This link keeps a robot's door leaf parallel while it swings through 100 degrees, and also locks it shut. Measured from its fixed pivot, a second pivot on the leaf lies 113.7 mm away; both use 6 mm pins, which are pressed into the link with 0.03 mm of interference and turn in 10 mm long bushes, the first in a plate and the second in the leaf, and the link moves in a 10.2 mm gap between that plate and the leaf, less a 1 mm bush flange on each side. An 8 mm lock bolt, standing 7 mm out of the plate, bears on the link's side at 72 mm; stops 4 mm high meet it at 85 mm when shut and at 48 mm, on the other side, when open. Switches behind the plate must sense a 6 by 3 mm magnet at 44 mm. A pull of 100 N on the locked door, in line with the pivot of its main arms, loads the leaf's end of the link with 91 N across the link and 144 N along it. Indoors, 1,200 a year.

The gap decides the thickness: 10.2 mm less two flanges leaves 8.2, so an 8 mm plate runs with 0.1 mm on each side. It then overlaps the lock bolt by 5.9 mm and the stops by 2.9 mm.

I make it a straight bar 14 mm wide with round ends, which leaves 4 mm of metal beside each pin. Bending is worst at the bolt: 91 × (113.7 - 72) = 3.8 N m on a section modulus of 8 × 14² / 6 = 261 mm³, or 15 MPa. The force along the link adds little over 1 MPa as a plain push toward the fixed pivot. But the pins stand out on opposite faces, so it acts 9.1 mm off the link's middle: 144 × 9.1 = 1.3 N m on 14 × 8² / 6 = 149 mm³ adds up to 9 MPa more, which makes about 25 MPa in all. That is light work for 6061-T6, which also leaves the magnet's field alone.

The outline is laser-cut. Rolled 8 mm plate can be a few tenths of a millimetre over size, more than the 0.2 mm of play, so a link that is over 8 mm thick is faced down to between 7.9 and 8 mm. Both pin holes are reamed in one jig, because their distance keeps the leaf parallel. The magnet is glued into a 6.1 mm hole.

The model, in FreeCAD:

```python
"""Guide link of a right-hand door, drawn shut in the robot's plan: the origin is the robot's middle, and the fixed pivot lies at (134, -160)."""

import FreeCAD as App
import Part
from FreeCAD import Vector

PIVOT_BORE = 6  # diameter of the pin holes
SHAFT, LEAF_PIN, GUIDE_SHIFT = Vector(174, -166, 0), Vector(70, -212, 0), Vector(-40, 6, 0)
GUIDE_PIVOT, GUIDE_PIN = SHAFT + GUIDE_SHIFT, LEAF_PIN + GUIDE_SHIFT
ARM_T = 8
ARM_W = 14
LINK_WAY = (LEAF_PIN - SHAFT).normalize()
MAGNET_ARM = LINK_WAY * 44
MAGNET = GUIDE_PIVOT + MAGNET_ARM


def flat(shape, thickness, *holes):
    """A plate of that outline, with (diameter, places) for each kind of hole."""
    plate = shape.extrude(Vector(0, 0, thickness))
    for d, spots in holes:
        for spot in spots:
            plate = plate.cut(Part.makeCylinder(d / 2, thickness, spot))
    return plate


def bar(start, end, width):
    along = (end - start).normalize() * (width / 2)
    side = Vector(-along.y, along.x, 0)
    edges = [
        Part.LineSegment(start - side, end - side).toShape(),
        Part.Arc(end - side, end + along, end + side).toShape(),
        Part.LineSegment(end + side, start + side).toShape(),
        Part.Arc(start + side, start - along, start - side).toShape(),
    ]
    return Part.Face(Part.Wire(edges))


result = flat(bar(GUIDE_PIVOT, GUIDE_PIN, ARM_W), ARM_T, (PIVOT_BORE, [GUIDE_PIVOT, GUIDE_PIN]), (6.1, [MAGNET]))
Part.show(result)
```
